- Insulates crossing coils of different phases from each other in the end heads of a three-phase motor winding, with 400 V between phases.
- Each head is a ring-shaped room: 16.1 to 30.8 mm from the shaft axis and 12 mm high.
- Six coils cross in a head. Each starts near the outside and works inward under the next over about 120° round the axis. One separator lies between each coil and the next.
- Copper needs the room, so the part should take as little of it as it can.
- It is laid in by hand during winding, then laced and varnished. Class B.
- Two heads a motor, 50,000 motors: 600,000 pieces a year.

A thin sheet is enough between enamelled coils, and it must survive being bent and laced. Aramid paper of 0.25 mm does that, stands class B and soaks up varnish.

The blank is a plain strip, 12 mm by about 51 mm, cut on a steel-rule die. It is as high as the head, so coils can't touch above or below it.

The strip is curled over a hot form to a 22.5 mm radius through 130°. Set with the curl's centre 8 mm off the shaft axis, it runs from about 30 mm radius at one end to 16.3 mm at the other. So it follows the coil from outside to inside over 120° and spans nearly the whole head. All six in a head have the same shape, 60° apart.

CAD program (build123d, mm):

```python
"""Phase separator. z is the curl's axis; the shaft axis runs parallel to it at x = -8, y = 0."""

from build123d import *

HEAD_H = 12
PAPER = 0.25
PAPER_R = 22.5
PAPER_START = 18
PAPER_ARC = 130


def profile(*corners):
    """Half section to revolve about z: corners are (r, z), or (r, z, radius) if rounded."""
    with BuildSketch(Plane.XZ) as half:
        Polygon(*[corner[:2] for corner in corners], align=None)
        for r, z, radius in (corner for corner in corners if len(corner) == 3):
            fillet(half.vertices().sort_by_distance((r, z, 0))[0], radius)
    return half.sketch


def band(r0, r1, z0, z1):
    return profile((r0, z0), (r1, z0), (r1, z1), (r0, z1))


with BuildPart() as leaf:
    revolve(band(PAPER_R, PAPER_R + PAPER, 0, HEAD_H).rotate(Axis.Z, PAPER_START), Axis.Z, PAPER_ARC)

result = leaf.part
```
